- The customer's sign, a bee, seen from above on the back of a shut corkscrew.
- Datum: middle of the top edge of its rear face; forward is toward the tool's nose.
- Its rear face is welded to the end of a stainless 420 spring, 2.9 mm wide, whose top lies 0.4 mm below the datum. The spring is hardened after welding.
- It rides up and down with the spring, over a hollow in the handle. At its lowest, the hollow's floor is 1.7 mm below the datum at the joint and 1.9 mm below it 8.8 mm further forward. The front wall is about 10 mm forward.
- The lever's cheeks pass 6 mm to either side.
- Rubbed by hands and cloths, and wet with wine.
- 400 a year, so no forging dies.

The bee goes through the furnace with its spring, so it is the same steel, stainless 420. At this volume it is laser cut and engraved from sheet.

The sheet is 1.5 mm thick. That leaves 0.2 mm over the hollow's floor at the lowest position, and 1.1 mm of height against the spring's end for the butt weld. The tail is cut flat, with 5 mm between its rounded corners, so the 2.9 mm spring meets a full edge.

Seen from above, the outline is 8.8 mm long and 7 mm wide: folded wings, a narrow neck and a small head. It keeps about 1 mm from the front wall and 2.5 mm from the lever's cheeks. Every outer corner of this outline is rounded, and so is the rim of the top face, to 0.2 mm all the way round: the square edge that the laser leaves there can snag cloths and scrape a thumb. The rim is rounded before the bee is welded on, and the underside deburred.

Four engraved lines, 0.2 mm wide and 0.3 mm deep, mark off the body and part the wings. They are shallow enough to leave 1.2 mm of metal beneath, and end short of the rounded rim.

The model, in FreeCAD:

```python
"""Bee. Butt welded on the spring's nose."""

import FreeCAD as App
import Part
from FreeCAD import Vector

BAND_DEPTH = 0.3
BEE_T = 1.5
RIM_R = 0.2  # round the top face, where hands and cloths rub
BEE_LINE_W = 0.2
BEE_PLAN = [((0, 3.5), 1), ((-5.4, 3.3), 1.8), ((-6.3, 1.6), 0.8), ((-8.8, 1.8), 1.3)]  # one half
BEE_LINES = [((-6.8, -1.3), (-6.8, 1.3)), ((-4.2, -3), (-4.2, 3)), ((-3.8, 0.3), (-0.4, 1.7)), ((-3.8, -0.3), (-0.4, -1.7))]  # clear of the rounded rim


def rounded(corners, thickness):
    """A plate below XY from corners (point, radius)."""
    points = [Vector(x, y, 0) for (x, y), _ in corners]
    plate = Part.Face(Part.makePolygon(points + points[:1])).extrude(Vector(0, 0, -thickness))
    for (x, y), radius in corners:
        if radius:
            middle = Vector(x, y, -thickness / 2)
            corner = min(plate.Edges, key=lambda edge: edge.CenterOfMass.distanceToPoint(middle))
            plate = plate.makeFillet(radius, [corner])
    return plate


# Head, thorax and folded wings, seen from the back.
bee = rounded(BEE_PLAN + [((x, -y), radius) for (x, y), radius in BEE_PLAN[::-1]], BEE_T)
rim = [edge for edge in bee.Edges if all(abs(vertex.Z) < 1e-6 for vertex in edge.Vertexes)]
bee = bee.makeFillet(RIM_R, rim)

for (x0, y0), (x1, y1) in BEE_LINES:
    start = Vector(x0, y0, 0)
    end = Vector(x1, y1, 0)
    along = (end - start).normalize() * (BEE_LINE_W / 2)
    side = Vector(-along.y, along.x, 0)
    outline = Part.Wire([
        Part.LineSegment(start - side, end - side).toShape(),
        Part.Arc(end - side, end + along, end + side).toShape(),
        Part.LineSegment(end + side, start + side).toShape(),
        Part.Arc(start + side, start - along, start - side).toShape(),
    ])
    line = Part.Face(outline).extrude(Vector(0, 0, -BAND_DEPTH))
    bee = bee.cut(line)

result = bee
Part.show(result)
```
